When a spraying drone is folded, an arm lies across each end of its frame. This piece catches the arm's tube and keeps it there on farm tracks, yet lets go to a pull by hand.

Datum: on the cross beam's outer face, at the tube's height; x outward, z up. The beam's face runs from z -40 to +5. The beam is 25 mm thick, with 4.5 mm through holes at z -6.5 and -28.5. The tube is 50 mm across and level. It swings in from outside and stops with its axis at x 95, 8° off parallel to the beam. A cover leaves a slot 26 mm wide where the piece passes through, up to z 38.

Stock rubber buffers may be used: 5 mm stem, 2.3 mm dome, for a 4 mm wall. Allow 150 N up or down at the tube, about three times the arm's weight. Sun, spray and washing. Volume: 4,000 a year.

A bracket that reaches 95 mm and must not scratch a carbon tube suits glass-filled nylon, moulded in one piece with the mould parting at mid-width.

The jaw is a U, open outward, with a 26 mm radius: 1 mm clear of the tube above and below. Flared lips lead the tube in. A buffer in each lip stands 2.3 mm proud, leaving 47.4 mm, so the 50 mm tube squeezes each by 1.3 mm on its way. They sit at x 102.5, past the tube's middle, and so hold it in.

Width is 22 mm, which leaves 2 mm a side in the slot. The arm behind the jaw is cored from both sides to a 2.4 mm web with ribs, and deepens to 65 mm at the foot. There 150 N makes 14 N m, under 0.5 kN on the more loaded M4 screw. Open pockets behind the 3.5 mm foot trap the nuts, so one driver inside the frame does the job.

The wall below the lower nut's pocket sets the foot's lower corner, at z -37. With the corner at z -35 that wall would taper to 0.7 mm, and to 0.5 mm at the sides, which glass-filled nylon may not fill soundly. At z -37 it keeps over 2 mm, and the foot still ends on the beam's face.

The model, in FreeCAD:

```python
"""End claw."""

import math
import FreeCAD as App
import Part
from FreeCAD import Vector

MOTOR_X, MOTOR_Y, ARM_Z = 733, 680, 552
ARM_ANGLE = 37  # of the arms, from the cross axis
HINGE_REACH, HINGE_OFFSET = 660, 38  # fold pin: from the motor, and beside the tube's axis
FOLD_END = 135  # the arm folds across an end
TUBE_D = 50
INSIDE_R = 1.2
BEAM_W = 25
BEAM_H = 45
BEAM_Z = 512
BEAM_MID = BEAM_Z + BEAM_H / 2
CROSS_Y = 285.5
BEAM_SCREW_Z = (-11, 11)
CLAW_W, CLAW_R, CLAW_WALL = 22, 26, 2.4
BUFFER_X = 8.5
END_CLAW_X = 112
X, Y, Z = Vector(1, 0, 0), Vector(0, 1, 0), Vector(0, 0, 1)


def tan(angle):
    return math.tan(math.radians(angle))


def rect(u0, u1, v0, v1):
    return [(u0, v0), (u1, v0), (u1, v1), (u0, v1)]


def corners(points, r=0, inset=0):
    """Each corner (u, v, radius if not r) of an outline drawn in by inset, as the start, middle and end of its arc and its radius."""
    spots = [Vector(p[0], p[1], 0) for p in points]
    sense = math.copysign(1, sum(a.cross(b).z for a, b in zip(spots, spots[1:] + spots[:1])))
    out = []
    for k, p in enumerate(spots):
        a, b = p - spots[k - 1], spots[(k + 1) % len(spots)] - p
        a.normalize()
        b.normalize()
        turn = math.atan2(a.cross(b).z, a.dot(b))
        inward = Z.cross(a + b)
        inward.normalize()
        inward = inward * sense
        p = p + inward * (inset / math.cos(turn / 2))
        radius = points[k][2] if len(points[k]) > 2 else r
        radius = radius and max(radius - inset * math.copysign(1, turn * sense), 0.3)
        run = radius * abs(math.tan(turn / 2))
        middle = p + inward * math.copysign(radius / math.cos(turn / 2) - radius, turn * sense)
        out.append((p - a * run, middle, p + b * run, radius))
    return out


def outline(points, y, r=0, inset=0):
    """A closed wire through points (x, z), at y."""
    arcs = [([Vector(p.x, y, p.y) for p in corner[:3]], corner[3]) for corner in corners(points, r, inset)]
    edges = []
    for ((start, middle, end), radius), (following, _) in zip(arcs, arcs[1:] + arcs[:1]):
        if radius:
            edges.append(Part.Arc(start, middle, end).toShape())
        edges.append(Part.LineSegment(end, following[0]).toShape())
    return Part.Wire(edges)


def pad(points, start, end, r=0, draft=0):
    """An outline extruded from start to end along y; it narrows on the way by the draft angle."""
    return Part.makeLoft([outline(points, start, r), outline(points, end, r, abs(end - start) * tan(draft))], True, True)


def two_way(points, low, parting, high, r=0, draft=1):
    """A pad that is drafted both ways from its parting plane."""
    return pad(points, parting, low, r, draft).fuse(pad(points, parting, high, r, draft))


def pocket(room, rim_y, r=INSIDE_R):
    """The room of a pocket that opens at rim_y, with all its corners rounded."""
    return room.makeFillet(r, [edge for edge in room.Edges if abs(edge.CenterOfMass.y - rim_y) > 0.01])


def place(x, y, z=0, angle=0):
    return App.Placement(Vector(x, y, z), App.Rotation(Z, angle))


ARM = place(MOTOR_X, MOTOR_Y, ARM_Z, ARM_ANGLE)  # front right
HINGE = ARM * place(-HINGE_REACH, 0)


def folded_axis(along):
    """A point on the axis of the arm's tube when it is folded."""
    return (HINGE * place(0, HINGE_OFFSET, 0, FOLD_END)).multVec(Vector(along, -HINGE_OFFSET, 0))


END_CLAW = place(-END_CLAW_X, CROSS_Y + BEAM_W / 2, ARM_Z, 90)


def claw_reach(claw_place):
    """From the claw's foot to the middle of its jaw, where the folded tube touches the jaw's edge."""
    a, b = (claw_place.inverse().multVec(folded_axis(along)) for along in (0, 100))
    slope = (b.x - a.x) / (b.y - a.y)
    return a.x - slope * a.y - abs(slope) * CLAW_W / 2 - TUBE_D / 2 * math.hypot(1, slope) + CLAW_R - 0.2


CLAW_FOOT, CLAW_SCREW_Z = 3.5, [BEAM_MID - ARM_Z + z for z in BEAM_SCREW_Z]
END_REACH = claw_reach(END_CLAW)


def claw_holes(reach):
    screws = [Part.makeCylinder(4.5 / 2, CLAW_FOOT + 2.5, Vector(-0.5, 0, z), X) for z in CLAW_SCREW_Z]
    buffers = [Part.makeCylinder(5 / 2, 7.5, Vector(reach + BUFFER_X, 0, side * (CLAW_R + 4.5)), Z * -side) for side in (-1, 1)]
    return screws + buffers


def claw_moulding(reach):
    out, half = CLAW_R + 4, CLAW_W / 2
    lip = [(reach - out, out, out - 1), (reach + 13, out, 1), (reach + 13, out + 4, 1), (reach + 17, out + 4, 1), (reach + 17, CLAW_R - 1)]
    mouth = [(reach - CLAW_R, CLAW_R, CLAW_R - 1), (reach + 14, CLAW_R, 2), (reach + 18, CLAW_R + 2), (reach + 30, CLAW_R + 2)]
    steps = [13.4 + (reach - CLAW_R - 13.4) * k / 3 for k in range(4)]

    def rim(x, z0):
        return z0 + (19 - z0) * x / (reach - 20) - CLAW_WALL

    claw = two_way([(0, 28, 2), (reach - 20, 19), (reach - 20, -19), (0, -37, 2)], -half, 0, half, 0, 0.7)  # low enough for a sound wall below the lower nut
    claw = claw.fuse(two_way([*lip, *[(x, -z, *r) for x, z, *r in reversed(lip)]], -half, 0, half, 0, 0.7)).removeSplitter()
    # the edges where the arm runs into the back of the jaw
    claw = claw.makeFillet(INSIDE_R, [edge for edge in claw.Edges if edge.BoundBox.YLength > half / 2 and reach - CLAW_R < edge.CenterOfMass.x < reach - 20])
    for way in (-1, 1):
        claw = claw.cut(pad([*mouth, *[(x, -z, *r) for x, z, *r in reversed(mouth)]], 0, way * CLAW_W, 0, -1))
        claw = claw.cut([pad([(CLAW_FOOT, z - 3.6, 0), (11, z - 3.6), (11, z + 3.6), (CLAW_FOOT, z + 3.6, 0)], 0, way * CLAW_W, INSIDE_R, -0.5) for z in CLAW_SCREW_Z])  # traps for the nuts
        cells = [rect(CLAW_FOOT, 11, CLAW_SCREW_Z[1] + 6, rim(11, 28)), rect(CLAW_FOOT, 11, CLAW_SCREW_Z[0] + 6, CLAW_SCREW_Z[1] - 6)]
        for x0, x1 in zip(steps, steps[1:]):
            x1 += 4 if x1 == steps[-1] else -CLAW_WALL
            cells += [[(x0, 1.1), (x1, 1.1), (x1, rim(x1, 28)), (x0, rim(x0, 28))], [(x0, -rim(x0, 37)), (x1, -rim(x1, 37)), (x1, -1.1), (x0, -1.1)]]
        jaw_r = CLAW_R + 3.5
        jaw = Part.makeCone(jaw_r, jaw_r + half * tan(1), half, Vector(reach, way * half, 0), Y * -way)
        claw = claw.cut([pocket(pad(cell, way * half, way * CLAW_WALL / 2, 0, 1).cut(jaw).Solids[0], way * half) for cell in cells])
    return claw


result = claw_moulding(END_REACH).cut(claw_holes(END_REACH))
Part.show(result)
```
